- Job: the suction cup of a robot's vacuum gripper. It seals on cartons and sheets, and raises them as the air is drawn out.
- Datum: the neck's top face, level with the lower edge of a 14.5 mm metal collar, which tapers to 12.5 mm at a depth of 1.5 mm. Depths run down from it.
- The neck goes over a fixed hollow stem of 12.5 mm, with barbs of 13.6 mm at depths of 4, 8.5 and 13 mm.
- The stem narrows to 9.8 mm between 18 and 21.3 mm. Below that is a flat-backed head of 14.5 mm, which tapers to 8.5 mm at 26 mm.
- Load: 89 N of lift at -0.5 bar, at room temperature.
- Travel: at least 18 mm with 4.5 kg hanging. Slopes up to 10°.
- Room: 80 mm across, 69 mm deep.
- Pushed on and pulled off by hand, wetted.
- 0 to 60 °C, carton dust, ten lifts a minute.
- 20,000 a year.

Travel, tilt and spring return can all come from one bending wall, so I mould the cup in one piece from TPU of 65 Shore A, which stands rubbing on cartons.

Two folds above the lip close about 23 mm; one would give about 14 mm. Their walls are 1.9 mm thick, with a 2.1 mm bead round each rim as a hoop, because vacuum tries to buckle them. The lip thins to 0.8 mm at its edge to follow the work.

The socket is 12 mm across and 18 mm deep, so the stem is tight along its length. The neck's wall is 4 mm, and the barbs stretch its bore by 13%. A 9.5 mm throat, 3 mm long, closes behind the head, which bears on a flat 17 mm seat. A 0.8 mm lead-in helps the head to spread the throat.

A one-piece core forms the lip's underside without a seam. The upper waist stretches 40% leaving it.

The part in CadQuery (millimetres):

```python
"""Cup. One moulding in TPU of 65 Shore A.

Z is the axis and points up; the lip touches the work at z = 0.
The brief's datum, the neck's top face, is at z = 61.2, and its depths run down from there.
"""

from math import cos, radians, sin, sqrt, tan
import cadquery as cq

LIP_D = 71.7
CUP_HEIGHT = 61.2
NECK_D = 20
FLARE_R = 15
SHOULDER_ANGLE = 34
UPPER_FOLD_D, UPPER_FOLD_Z = 55.8, 33.7
LOWER_FOLD_D, LOWER_FOLD_Z = 59, 22.2
BEAD_D = 2.1  # the hoop on each fold's rim
BEAD_PROUD = 0.3  # above the cones beside it, except the lower fold's top face, which is flush with its bead
BEAD_BLEND_R = 0.8
FOLD_ANGLE = 45  # underside of both folds
SHELF_ANGLE = 3  # top face of the lower fold
UPPER_WAIST_R, LOWER_WAIST_R = 1, 1.6
LIP_ROOT_Z = 11.9
LIP_DOME_R = 33
LIP_EDGE_Z = 0.6
SOCKET_D, SOCKET_DEPTH = 12, 18
SOCKET_LEAD = 0.5
THROAT_D, THROAT_LENGTH = 9.5, 3
THROAT_LEAD = 0.8  # so that the head spreads the throat and doesn't drag it along
SEAT_D, CEILING_ANGLE = 17, 22  # the flat seat for the fitting's head, then a cone
WALL = 1.9  # of the folds: under the rated vacuum they stay round up to 95 N or more
CREASE_R = 0.6  # inside each fold's rim
LIP_ROOT_WALL, LIP_ROOT_ANGLE = 1.9, 15
LIP_UNDER_R = 38
SEAL_D = 70.7  # the circle that touches first; it leaves an edge 0.8 thick
LEDGE_Z = CUP_HEIGHT - SOCKET_DEPTH
CEILING_Z = LEDGE_Z - THROAT_LENGTH
UPPER_BEAD = ((UPPER_FOLD_D - BEAD_D) / 2, UPPER_FOLD_Z)
LOWER_BEAD = ((LOWER_FOLD_D - BEAD_D) / 2, LOWER_FOLD_Z)


def cone(point, angle, offset=0):
    """A cone's line in the section: it rises outward at angle and passes offset above point."""
    return point[0] - offset * sin(radians(angle)), point[1] + offset * cos(radians(angle)), tan(radians(angle))


def at_radius(line, r):
    return r, line[1] + (r - line[0]) * line[2]


def at_height(line, z):
    return line[0] + (z - line[1]) / line[2], z


def meet(a, b):
    return at_radius(a, (at_radius(b, 0)[1] - at_radius(a, 0)[1]) / (a[2] - b[2]))


def blend(bead, angle, offset):
    """The ends of a bead's blend, on the cone that passes offset above the bead's centre and on the bead."""
    side = 1 if offset > 0 else -1
    reach = sqrt((BEAD_D / 2 + BEAD_BLEND_R) ** 2 - (abs(offset) + BEAD_BLEND_R) ** 2) * cos(radians(angle))
    line = cone(bead, angle, offset)
    centre_line = cone(bead, angle, offset + side * BEAD_BLEND_R)
    centre = at_radius(centre_line, centre_line[0] - reach)
    share = BEAD_D / 2 / (BEAD_D / 2 + BEAD_BLEND_R)
    on_bead = (bead[0] + (centre[0] - bead[0]) * share, bead[1] + (centre[1] - bead[1]) * share)
    return at_radius(line, line[0] - reach), on_bead


def fillet_corner(sketch, point, radius):
    nearest = cq.selectors.NearestToPointSelector((*point, 0))
    return sketch.reset().vertices(nearest).fillet(radius).reset()


inset = BEAD_D / 2 - BEAD_PROUD
shoulder = cone(UPPER_BEAD, -SHOULDER_ANGLE, inset)
upper_under = cone(UPPER_BEAD, FOLD_ANGLE, -inset)
shelf = cone(LOWER_BEAD, -SHELF_ANGLE, BEAD_D / 2)
lower_under = cone(LOWER_BEAD, FOLD_ANGLE, -inset)
flare = at_radius(shoulder, NECK_D / 2)
upper_waist, lower_waist = meet(upper_under, shelf), at_height(lower_under, LIP_ROOT_Z)
lip_edge, seal = (LIP_D / 2, LIP_EDGE_Z), (SEAL_D / 2, 0)

ceiling = cone((SEAT_D / 2, CEILING_Z), -CEILING_ANGLE)
upper_in = cone(upper_under, FOLD_ANGLE, WALL)
shelf_in = cone(shelf, -SHELF_ANGLE, -WALL)
lower_in = cone(lower_under, FOLD_ANGLE, WALL)
upper_crease, lower_crease = meet(ceiling, upper_in), meet(shelf_in, lower_in)
upper_waist_in = meet(upper_in, shelf_in)
lower_waist_in = meet(lower_in, cone(lower_waist, -LIP_ROOT_ANGLE, -LIP_ROOT_WALL))

# Neck, flare, shoulder, two beaded folds and the domed lip
shoulder_end, upper_bead_top = blend(UPPER_BEAD, -SHOULDER_ANGLE, inset)
upper_under_end, upper_bead_bottom = blend(UPPER_BEAD, FOLD_ANGLE, -inset)
lower_under_end, lower_bead_bottom = blend(LOWER_BEAD, FOLD_ANGLE, -inset)
outline = (
    cq.Workplane("XY")
    .polyline([lip_edge, seal, (0, 0), (0, CUP_HEIGHT), (NECK_D / 2, CUP_HEIGHT), flare, shoulder_end])
    .radiusArc(upper_bead_top, -BEAD_BLEND_R)
    .threePointArc((UPPER_FOLD_D / 2, UPPER_FOLD_Z), upper_bead_bottom)
    .radiusArc(upper_under_end, -BEAD_BLEND_R)
    .lineTo(*upper_waist)
    .lineTo(*shelf[:2])
    .threePointArc((LOWER_FOLD_D / 2, LOWER_FOLD_Z), lower_bead_bottom)
    .radiusArc(lower_under_end, -BEAD_BLEND_R)
    .lineTo(*lower_waist)
    .radiusArc(lip_edge, LIP_DOME_R)
    .wire()
)
outside = cq.Sketch().face(outline.val())
for point, radius in ((flare, FLARE_R), (upper_waist, UPPER_WAIST_R), (lower_waist, LOWER_WAIST_R)):
    outside = fillet_corner(outside, point, radius)
cup = cq.Workplane("XZ").placeSketch(outside).revolve(360, (0, 0, 0), (0, 1, 0))

# The vacuum room under the conical ceiling; each waist stretches up to 40% as it leaves the core
outline = (
    cq.Workplane("XY")
    .polyline([seal, (0, 0), (0, CEILING_Z), ceiling[:2], upper_crease, upper_waist_in, lower_crease, lower_waist_in])
    .radiusArc(seal, LIP_UNDER_R)
    .wire()
)
room = cq.Sketch().face(outline.val())
for point, radius in (
    (upper_crease, CREASE_R),
    (lower_crease, CREASE_R),
    (upper_waist_in, UPPER_WAIST_R + WALL),
    (lower_waist_in, LOWER_WAIST_R + WALL),
):
    room = fillet_corner(room, point, radius)
cup = cup.cut(cq.Workplane("XZ").placeSketch(room).revolve(360, (0, 0, 0), (0, 1, 0)))

# Plain socket, ledge and throat, as moulded: the stem widens them, and the neck by 1
cup = cup.faces(">Z").workplane().cboreHole(THROAT_D, SOCKET_D, SOCKET_DEPTH)
for z, lead in ((CUP_HEIGHT, SOCKET_LEAD), (LEDGE_Z, THROAT_LEAD)):
    cup = (
        cup.edges("%CIRCLE")
        .filter(lambda e: abs(e.Center().z - z) < 0.01)
        .sort(lambda e: e.radius())[0]
        .chamfer(lead)
    )

result = cup
```
